This upright stands in the right side of a machine cabinet, between a lower and an upper side rail, and supports the upper rail under a gas tower.

1. The rails are 40 × 40 profile with 8 mm T-slots that face each other. The clear height between them is 925 mm.
2. Sheet panels meet it at front and rear, and a switchgear plate on the inner side. All are held by M5 screws.
3. Fixing heights from the lower end: front 61, 462.5 and 864; rear 61 and 864; inner side 580 and 860, and 110 for an earth lug. Cable ties are added on the inner side where they are needed.
4. The outer face is visible in a cleanroom and must wipe clean.
5. Take 1.6 kN downward, somewhat more than half the weight of the machine's 290 kg.
6. It must come out without dismantling the rails' other joints.
7. 25 a year.

Three sides need fixings at many heights, and the fourth must be smooth. A 40 × 40 profile in 6063 with three open 8 mm slots and one closed face does both without a single drilled panel hole. The bar is anodised first and then sawn to 925 mm, which leaves the ends bare.

The anodising insulates, so an earth lug screwed down on it can't be relied on to earth the frame. The coat is therefore ground off the inner face on both sides of the slot, in a patch 15 mm across, 110 mm from the lower end, and the lug bears on bare metal.

From the post the earth goes on through its bare ends, which are screwed tight against the rails. The rails are anodised too, so their designer is asked to take the coat off under each end, in a patch 30 mm across that the post hides. The frame's other joints need the same from the designers of their bars.

The ends have to join the rails' slots without brackets in the panels' way. So a pocket 20.5 mm across and 16 mm deep is drilled into the rear slot, 20 mm from each end. It takes an anchor whose M8 screw runs along the slot into a nut in the rail. Loosening two screws frees the post.

The pocket is the weakest section. About 650 mm² remain there, so 1.6 kN gives 1,600 / 650 = 2.5 MPa. The section is set by the slots, not by strength.

CAD program (build123d, mm):

```python
"""Middle post."""

from build123d import *

X = Vector(1, 0, 0)
Z = Vector(0, 0, 1)
SIDES = (-1, 1)
CUT = Mode.SUBTRACT
BAR = 40
SLOT_W = 8.2
SLOT_LIP = 4.5
SLOT_FLOOR = 7.5
CORE_D = 6.8
BAR_CORNER = 3
ANCHOR_D = 20.5
ANCHOR_DEPTH = 16
ANCHOR_Z = 20
HALF = BAR / 2
CORNER_SLOTS, MIDDLE_SLOTS = (0, 90), (0, 90, 180)
SLOT_CHAMBER = [(SLOT_FLOOR, -5), (12.5, -10), (HALF - SLOT_LIP, -10), (HALF - SLOT_LIP, 10), (12.5, 10), (SLOT_FLOOR, 5)]
FRAME_Z = 80
DECK_Z = 1085
POST_L = DECK_Z - FRAME_Z
MID_POST_L = POST_L - 2 * BAR


def seat(origin, axis=Z, x_dir=None):
    """The place whose z runs along axis."""
    return Location(Plane(origin=Vector(origin), x_dir=x_dir, z_dir=axis))


def square(side):
    return [(a * side / 2, b * side / 2) for a in SIDES for b in SIDES]


def rod(d, starts, way, length, mode=Mode.ADD):
    with Locations(*[seat(start, way) for start in starts]):
        Cylinder(d / 2, length, align=(Align.CENTER, Align.CENTER, Align.MIN), mode=mode)


def drill(d, mouths, way, depth):
    rod(d, mouths, way, depth, CUT)


def profile_section(slots=CORNER_SLOTS):
    """Clean-room profile 40 x 40, slot 8: only the slots at the given angles are open, on this post rear (0), inner (90) and front (180)."""
    with BuildSketch() as section:
        RectangleRounded(BAR, BAR, BAR_CORNER)
        Circle(CORE_D / 2, mode=CUT)
        with PolarLocations(0, 4):
            Polygon(*SLOT_CHAMBER, align=None, mode=CUT)
        with Locations(*square(29)):
            Circle(2.5, mode=CUT)
        with Locations(*[Rot(0, 0, angle) * Pos(HALF - SLOT_LIP / 2, 0) for angle in slots]):
            Rectangle(SLOT_LIP + 1, SLOT_W, mode=CUT)
    return section.sketch


def frame_rail(length, slots=CORNER_SLOTS):
    """Near each end the slot that faces +x is drilled out for an anchor"""
    extrude(profile_section(slots), length)
    for z in (ANCHOR_Z, length - ANCHOR_Z):
        drill(ANCHOR_D, [(HALF, 0, z)], -X, ANCHOR_DEPTH)
        with Locations(seat((HALF - ANCHOR_DEPTH, 0, z), -X)):  # the drill's point
            Cone(ANCHOR_D / 2, 0, 0.3 * ANCHOR_D, align=(Align.CENTER, Align.CENTER, Align.MIN), mode=CUT)


# Sawn after anodising. For the earth lug the coat is ground off the inner face (+y), 15 across at z = 110
with BuildPart() as post:
    frame_rail(MID_POST_L, MIDDLE_SLOTS)

result = post.part
```
